Two of these stand behind each side cover of a robot's base and hold it off the chassis. Take the robot's middle plane and the floor as datums. The cover is ABS. Its inside is flat here and leans outward: 287.5 mm out at 76 mm height, 359 mm out at 322 mm. Only at the front one of each pair does it curve away below about 180 mm, to some 30 mm further out at the bottom. The lower steel plate's top is at 76 mm, with a 6.6 mm hole 264 mm out. The upper plate's edge is 302 mm out, from 306 to 314 mm high. A block magnet, 10 mm thick, 10 high and 20 long, grips that edge and is bonded to the support's head.

The cover comes off for battery changes, freed from below only. A knee may push it inward with 250 N. Damp, -10 to 50 °C. We build 400 a year.

With a flat cover behind it, this support is a plain outline of constant thickness. So it is routed from 20 mm ABS sheet, the same plastic as the cover, and the bonded pair swells and shrinks together.

The outer edge follows the cover's lean at 0.2 mm, for adhesive along its full height of 246 mm at the rear one of each pair, and above about 180 mm at the front one. The head has an upright face 312.1 mm out, where the magnet is bonded. A 250 N push passes through its 10 × 20 mm face at 1.25 MPa and on into the plate's edge.

The foot is 33 mm wide and stands on the lower plate. A 6 mm hole, 14 mm deep, is drilled there for an M5 insert, so one screw from below frees the support and the magnet lets go with a pull. Between foot and head the inner edge runs nearly parallel to the cover and leaves a web 25 to 30 mm wide.

The part in OpenSCAD (millimetres):

```openscad
// Fender rib. Drawn at y = 0; it lies on the flat floor of the flank's hollow. A screw from below holds its foot, and a magnet on the chassis plate's edge its head.

$fn = 96;

WALL = 4;            // formed ABS covers
BOND = 0.2;          // glue line
SCOOP_X = 292;       // the hollow in each flank: its floor at the sill, and how it leans out
SCOOP_LEAN = 0.29;
SILL = 77;           // lower edge of the base covers
BELLY_Z = 68;
BELLY_T = 8;
PLATE_Z = 306;
PLATE_T = 8;
FLOOR = BELLY_Z + BELLY_T;
PLATE_TOP = PLATE_Z + PLATE_T;
INSERT_HOLE = [6, 14];
RIB_T = 20;
PLATE_HALF = 302;
MAGNET = [10, 20, 10];
FENDER_RIBS = [[264, -20], [264, 110]];

function xy(corner) = [corner[0], corner[1]];
function unit(v) = v / norm(v);

// Points of an arc of radius r that rounds the corner at here.
function rounded(before, here, after, r, steps = 24) =
    let (
        back = unit(before - here),
        on = unit(after - here),
        half = acos(back * on) / 2,
        centre = here + unit(back + on) * r / sin(half),
        start = here + back * r / tan(half) - centre,
        from = atan2(start[1], start[0]),
        sweep = sign(cross(-back, on)) * (180 - 2 * half)
    )
    [for (i = [0 : steps])
        let (a = from + sweep * i / steps)
        centre + r * [cos(a), sin(a)]];

// A face in XY through corners [u, v] or [u, v, radius].
module shape(corners) {
    n = len(corners);
    polygon([for (k = [0 : n - 1])
        each len(corners[k]) < 3
            ? [corners[k]]
            : rounded(xy(corners[(k + n - 1) % n]), xy(corners[k]),
                      xy(corners[(k + 1) % n]), corners[k][2])]);
}

module insert_hole(spot, z) {
    d = INSERT_HOLE[0];
    depth = INSERT_HOLE[1];
    translate([spot[0], spot[1], z])
        rotate_extrude()
            polygon([[0, -1], [d / 2, -1], [d / 2, depth], [0, depth + 0.3 * d]]);
}

x = FENDER_RIBS[0][0];
top = PLATE_TOP + 8;
seat = PLATE_HALF + MAGNET[0] + BOND / 2;

function floor_at(z) =
    [SCOOP_X + SCOOP_LEAN * (z - SILL) - (WALL + BOND) * norm([1, SCOOP_LEAN]), z];

difference() {
    rotate([90, 0, 0])
        linear_extrude(height = RIB_T, center = true)
            shape([
                [x - 10, FLOOR],
                floor_at(FLOOR),
                floor_at(top),
                [seat, top],
                [seat, PLATE_Z - 40, 40],
                [x + 8, FLOOR + 34, 12],
                [x - 10, FLOOR + 22]
            ]);
    insert_hole([x, 0], FLOOR);
}
```
